The back of a transformer case must close it from 70 above the floor and form the lower edge of a warm-air outlet under the lid.

Heights are from the floor, x from the middle of the width.
- It lies on two side flanges whose inner edges are 444 apart, with 1/4-20 weld nuts at x = ±250, heights 84, 368 and 652.
- The lid's skirt ends at 771, 1 to 2.5 outside the flanges' faces. Leave at least 0.025 m² for air below it.
- A finger screen hangs inside at 721 to 722.5, its edge 53.5 in from the panel's inner face. No gap beside it may pass a 10 mm ball.
- Water dripping into the outlet must run back outside.
- One person takes the panel off, straight to the rear.

Indoors, in 40 °C air, with only the panel's own weight to carry. We build 3,000 a year.

A plain cover with a shaped top edge suits one sheet of DC01 steel, 1.5 thick, punched, bent and powder coated. No dedicated press tool is needed.

The sheet is 540 wide, which leaves 20 beyond the screws, and has six holes of 8. Above 683 it narrows to 441, so the lip passes between the side flanges with 1.5 to spare at each end and the panel pulls straight off.

The lip starts at 690 and rises inward at 35° over 50, so drips run back over the outer face. An upstand of 13 stops water at its inner edge and stiffens it. Its lower bend passes the screen's edge by less than 6.

From the skirt's edge to the upstand's tip, the outlet is √(49.5² + 33²) = 59 high: 441 × 59 mm = 0.026 m².

The model, in build123d:

```python
"""Rear panel."""

import math
from collections import namedtuple
from build123d import *

both = (-1, 1)
case_bottom = 70
sheet, sheet_r = 1.5, 1.5
screw_hole = 8
base_screw_z = 84
Cover = namedtuple("Cover", "width opening screw_x screw_z screw_step screw_rows base_screws")
rear_cover = Cover(width=540, opening=444, screw_x=250, screw_z=base_screw_z, screw_step=284, screw_rows=3, base_screws=())
shoulder_z, lip_z = 683, 690
lip_run, lip_angle, lip_upstand = 50, 35, 13
lip_play = 1.5  # the lips end between the side flanges, so that the panels pull straight off


def bent(plane, points, t, r):
    """The section of a strip of thickness t whose middle line runs through the points, bent to the inside radius r (one for all bends, or a list)."""
    radii = r if isinstance(r, list) else [r] * (len(points) - 2)
    spots = [Vector(*p) for p in points]
    ways = [(b - a).normalized() for a, b in zip(spots, spots[1:])]
    normals = [Vector(-w.Y, w.X) for w in (ways[0], *ways, ways[-1])]
    mitres = [(a + b) * (t / 2 / (1 + a.dot(b))) for a, b in zip(normals, normals[1:])]
    with BuildSketch(plane) as section:
        with BuildLine():
            Polyline(*[p - m for p, m in zip(spots, mitres)], *[p + m for p, m in zip(spots, mitres)][::-1], close=True)
        make_face()
        for spot, mitre, before, after, inside in zip(spots[1:], mitres[1:], ways, ways[1:], radii):
            inward = mitre * math.copysign(1, before.cross(after).Z)
            for corner, radius in ((spot + inward, inside), (spot - inward, inside + t)):
                fillet(section.vertices().sort_by_distance(corner)[0], radius)
    return section.sketch


def flange_screw_levels(cover):
    return [cover.screw_z + k * cover.screw_step for k in range(cover.screw_rows)]


def screw_spots(cover):
    return [(s * cover.screw_x, z) for s in both for z in flange_screw_levels(cover)] + [(x, base_screw_z) for x in cover.base_screws]


cover = rear_cover

m = sheet / 2
lip_top = lip_z + lip_run * math.tan(math.radians(lip_angle))
with BuildPart() as panel:
    with BuildSketch(Plane.XZ):
        with Locations((0, (case_bottom + shoulder_z) / 2)):
            Rectangle(cover.width, shoulder_z - case_bottom)
    extrude(amount=sheet)
    extrude(bent(Plane.YZ, [(-m, shoulder_z), (-m, lip_z), (lip_run - m, lip_top), (lip_run - m, lip_top + lip_upstand)], sheet, sheet_r), cover.opening / 2 - lip_play, both=True)
    with BuildSketch(Plane.XZ):
        with Locations(*screw_spots(cover)):
            Circle(screw_hole / 2)
    extrude(amount=sheet, mode=Mode.SUBTRACT)

result = panel.part
```
